We need the trigger of a hand caulking gun. Take the pivot's centre as datum, x forward and z up, trigger open.

It turns on a 6 mm pin in a fixed boss, 12 mm in diameter and 11.6 mm wide, and swings 36° until it closes on the grip. A second 6 mm pin sits at (-6.5, 8.3) and pushes the foot of a drive plate, 11 mm wide, with 1,500 N. Both pins have a 6.2 mm knurl under the head, which must hold in one side of the trigger. Their clips allow 21.5 mm over the outside.

The fingers pull with about 185 N, 85 mm below the pivot. At that height the palm lies 39 mm behind the pivot, and a gloved hand spans 95 mm at most. The frame beside the boss is 8 mm wide and must pass inside. Used outdoors; 100,000 a year.

The trigger straddles the boss and the plate's foot, so it is a hollow lever with two cheeks, open toward the grip. I die cast it in aluminium A380. One slide forms the hollow, which widens by 2° a side the way the slide leaves.

It is 21 mm wide outside. The hollow is 12.8 mm at the pivot and narrows to 12.4 mm at the boss's front edge, 0.8 mm more than the boss. The cheeks are about 4 mm thick; at their narrowest, 16 mm across and about 10 mm below the pivot, they see about 40 MPa, a quarter of the alloy's yield, so stiffness and casting decide the wall. The finger face is about 3.6 mm thick, with edges rounded at 7.5 mm for the hand. It stands 47 mm ahead of the pivot, which makes the span 86 mm.

Both 6.1 mm holes are drilled through the two cheeks in one line, so that the pins do not bind. Powder coat goes on before the drilling, since 0.06 mm of it on the holes' walls would close them on the pins.

CAD program (FreeCAD, mm):

```python
"""Trigger, open. x runs forward and z up; the origin lies 37.2 mm ahead of the pivot's centre and 26.1 mm above it."""

import FreeCAD as App
import Part
from FreeCAD import Vector
from math import cos, radians, sin, tan

DRAFT = 2
PIVOT = (-37.2, -26.1)
CRANK = 10.5
CRANK_ANGLE = 38
DRIVE = (PIVOT[0] - CRANK * sin(radians(CRANK_ANGLE)), PIVOT[1] + CRANK * cos(radians(CRANK_ANGLE)))
TRIGGER_SIDE = [(-56.5, -18.5, 9), (-41.5, -5, 8.5), (-20.5, -35.5, 16), (5, -41, 0), (40, -100, 0), (31, -130, 0),
                (17, -152.5, 6), (-2.5, -136.5, 32), (-7.5, -92, 70), (-31, -47.5, 110)]  # head, rear edge and tip
TRIGGER_FRONT = [(-11.5, 5, 0), (-11.5, -37, 4), (-5.7, -40.7, 9), (-2, -48.6, 9), (-4, -61, 10), (10.3, -86, 85),
                 (9, -134, 24), (30, -151, 0), (20, -170, 0), (-70, -170, 0), (-70, 5, 0)]  # the face under the fingers
TRIGGER_HOLLOW = [(-13.5, 10, 0), (-13.5, -40, 7), (-5, -45.5, 7), (-7.6, -61.6, 13), (6.7, -87, 84),
                  (5.4, -135.7, 27), (30, -155.6, 0), (20, -180, 0), (-80, -180, 0), (-80, 10, 0)]
TRIGGER_HALF, TRIGGER_ROUND = 10.5, 7.5  # width
HOLLOW_HALF, HOLLOW_ROUND, HOLLOW_LEAN = 6.4, 4, 25
CHEEKS = 2 * TRIGGER_HALF + 0.5
PIN_HOLE_D = 6.1


def outline(corners, inset=0, offset=0):
    """A closed outline with rounded corners, given clockwise as (x, z, radius), drawn in by inset."""
    points = [Vector(x, -offset, z) for x, z, _ in corners]
    normal = Vector(0, -1, 0)
    bends = []
    for i, (_, _, radius) in enumerate(corners):
        before = (points[i] - points[i - 1]).normalize()
        after = (points[(i + 1) % len(points)] - points[i]).normalize()
        inward = before.cross(normal) + after.cross(normal)
        corner = points[i] + inward * (inset / (1 + before.dot(after)))
        if radius:
            radius += inset if before.cross(after).dot(normal) > 0 else -inset
        half_turn = before.getAngle(after) / 2
        reach = radius * tan(half_turn)
        middle = corner + (after - before).normalize() * (radius / cos(half_turn) - radius)
        bends.append((radius, corner - before * reach, middle, corner + after * reach))

    edges = []
    last = bends[0][3]
    for radius, start, middle, end in bends[1:] + bends[:1]:
        edges.append(Part.LineSegment(last, start).toShape())
        if radius:
            edges.append(Part.Arc(start, middle, end).toShape())
        last = end
    return Part.Wire(edges)


def pad(corners, half, edge):
    """A face drawn out to both sides of the parting plane, with draft and rounded edges."""
    parting = outline(corners)
    outer = outline(corners, half * tan(radians(DRAFT)), half)
    side = Part.makeLoft([parting, outer], True, True)
    face = min(side.Faces, key=lambda f: f.CenterOfMass.y)
    side = side.makeFillet(edge, face.Edges)
    return side.fuse(side.mirror(Vector(0, 0, 0), Vector(0, 1, 0)))


def trigger_hollow():
    """The room between the cheeks; it widens toward the grip, the way its slide leaves."""
    slope = tan(radians(DRAFT))
    length = 150
    narrow, wide = HOLLOW_HALF - slope * length, HOLLOW_HALF + slope * length
    wedge = Part.Face(Part.makePolygon([
        Vector(-length, -wide, -200),
        Vector(length, -narrow, -200),
        Vector(length, narrow, -200),
        Vector(-length, wide, -200),
        Vector(-length, -wide, -200),
    ])).extrude(Vector(0, 0, 400))
    wedge.Placement = App.Placement(
        Vector(PIVOT[0], 0, PIVOT[1]),
        App.Rotation(Vector(0, 1, 0), -HOLLOW_LEAN),
    )
    room = Part.Face(outline(TRIGGER_HOLLOW, offset=2 * HOLLOW_HALF)).extrude(Vector(0, 4 * HOLLOW_HALF, 0))
    room = room.common(wedge)
    walls = [face for face in room.Faces if abs(face.CenterOfMass.y) > 1]
    edges = [
        edge for wall in walls for edge in wall.Edges
        if edge.CenterOfMass.x > -20 and edge.CenterOfMass.z > -150
    ]
    return room.makeFillet(HOLLOW_ROUND, edges)


def trigger_casting():
    return (
        pad(TRIGGER_FRONT, TRIGGER_HALF, TRIGGER_ROUND)
        .common(pad(TRIGGER_SIDE, TRIGGER_HALF, 1.2))
        .cut(trigger_hollow())
    )


pin_holes = [
    Part.makeCylinder(PIN_HOLE_D / 2, CHEEKS, Vector(x, -CHEEKS / 2, z), Vector(0, 1, 0))
    for x, z in (PIVOT, DRIVE)
]

result = trigger_casting().cut(pin_holes)
Part.show(result)
```
